Where a motor's pinion enters a greased gearhead, a ring is needed to close the space between the two and keep the grease near the teeth. A separate lip seal behind it protects the motor.

- Motor side: a round recess 23.3 mm across and 1 mm deep in a flat turned aluminium face. A 14 mm shaft hole opens in its floor.
- Gearhead side: a flat plate, 4 mm in front of the recess floor. Its position varies slightly from one gearhead to the next.
- Through the middle: a turning pinion 10.9 mm across, which must never touch.
- It stands in gear grease, in a warm motor; it carries no load.
- It must stay on the motor when the gearhead is taken off.
- 20,000 a year.

A stiff ring would hold the gearhead off its face whenever the plate lies a little nearer. Nitrile rubber gives way and stands up to grease. Its heat limit, about 100 °C, has to be checked on a running motor.

The ring is 4 mm high, so it just reaches the plate from the recess floor, and 3 mm stands out. A plate that lies further off leaves a slight gap. Its outside is 23.2 mm, which leaves 0.05 mm all round for the glue that holds it. The 16.3 mm bore clears the pinion by 2.7 mm a side and leaves a wall of 3.45 mm, thick enough to stand by itself.

The front outer edge is rounded to 0.8 mm. The glued face is flat and sharp-edged, so the mould can part there.

The part in CadQuery (millimetres):

```python
"""Grease collar."""

import cadquery as cq

COLLAR_D, COLLAR_BORE, COLLAR_H, COLLAR_R = 23.2, 16.3, 4, 0.8

result = (
    cq.Workplane("XY")
    .circle(COLLAR_D / 2)
    .extrude(COLLAR_H)
    .faces(">Z")
    .edges()
    .fillet(COLLAR_R)
    .faces(">Z")
    .workplane(origin=(0, 0, 0))
    .hole(COLLAR_BORE)
)
```
